Three hollow pins stand on a disc, rise through a chuck and carry a wafer on soft tips. Heights are from the disc's face.

- Disc: a thread M4 x 0.5, 3.75 mm deep, with the vacuum supply beneath it.
- Chuck: the pin moves up and down in a 6.5 mm hole.
- Top: between 21.9 and 23.9 mm high. The three pins of a set must be equal.
- Tip: pushed into the pin's top. Its stem is 3.3 mm across and 2.4 mm long, with a 3.7 mm bead. Its flange is 4.4 mm.
- Vacuum of 60 kPa passes through the pin.
- Load: a 50 N sideways knock at the top must not bend it.
- It must be replaceable, with no flats or marks on the outside that could catch in the chuck.
- Clean room. 600 a year.

The knock decides the material. The weakest place is the relief above the thread, 3.3 mm outside with a 1.2 mm throat: 50 N × 23.9 mm / 3.47 mm³ = 345 MPa. Aluminium 6061 would yield, so the pin is stainless 303 from cold-drawn bar with at least 400 MPa yield.

The bar is 5 mm across, which leaves 0.75 mm all round in the chuck, and the pin stands 23 mm high. The relief lets the shoulder seat flat on the disc, and the three pins of a set are faced from that shoulder against one stop.

A 2.5 mm bore runs 20 mm down from the top, and only the last part narrows to 1.2 mm to keep the neck strong. The tip's seat is 3.4 mm wide and 2.8 mm deep, so the bead is squeezed and the stem is not. Below the seat a 2.5 mm hexagon is broached. With the tip pulled out, a key turns the pin from inside and the outside stays plain.

The model, in CadQuery:

```python
"""Lift pin. Screwed down on its shoulder by a key in the socket under the tip's seat."""

from math import radians, tan
import cadquery as cq

DRILL_POINT = 140
PIN_D, PIN_L, PIN_EDGE = 5, 23, 0.25
PIN_THREAD = 4
PIN_STUD_L = 3
PIN_RELIEF_D = 3.3
PIN_RELIEF_W = 0.9
PIN_THROAT, PIN_KEY, PIN_KEY_DEPTH, PIN_BORE_L, TIP_SEAT_D, TIP_SEAT_L = 1.2, 2.5, 2.5, 20, 3.4, 2.8


def point_length(d):
    return d / 2 / tan(radians(DRILL_POINT / 2))


def revolved(corners):
    return cq.Workplane("XZ").polyline(corners).close().revolve(360, (0, 0), (0, 1))


def drilled(d, depth):
    return revolved([(0, 0), (d / 2, 0), (d / 2, -depth), (0, -depth - point_length(d))])


def turned(profile, bore):
    """Revolves an outside profile of (diameter, z) about Z."""
    return revolved([(bore / 2, profile[0][1]), *((d / 2, z) for d, z in profile), (bore / 2, profile[-1][1])])


def key_socket(z, key, depth):
    return (
        cq.Workplane("XY", origin=(0, 0, z))
        .polygon(6, key, circumscribed=True)
        .extrude(-depth)
        .rotate((0, 0, 0), (0, 0, 1), 30)
    )


def stepped(*steps, edge):
    """A profile from (diameter, z from, z to) steps, chamfered at both ends."""
    profile = [corner for d, z0, z1 in steps for corner in ((d, z0), (d, z1))]
    (d0, z0), (d1, z1) = profile[0], profile[-1]
    return [(d0 - 2 * edge, z0), (d0, z0 + edge), *profile[1:-1], (d1, z1 - edge), (d1 - 2 * edge, z1)]


PIN_PROFILE = stepped((PIN_THREAD, -PIN_STUD_L, -PIN_RELIEF_W), (PIN_RELIEF_D, -PIN_RELIEF_W, 0), (PIN_D, 0, PIN_L), edge=PIN_EDGE)

tip_seat = cq.Workplane("XY", origin=(0, 0, PIN_L)).circle(TIP_SEAT_D / 2).extrude(-TIP_SEAT_L)

result = (
    turned(PIN_PROFILE, PIN_THROAT)
    .cut(drilled(PIN_KEY, PIN_BORE_L).translate((0, 0, PIN_L)))
    .cut(tip_seat)
    .cut(key_socket(PIN_L - TIP_SEAT_L, PIN_KEY, PIN_KEY_DEPTH))
)
```
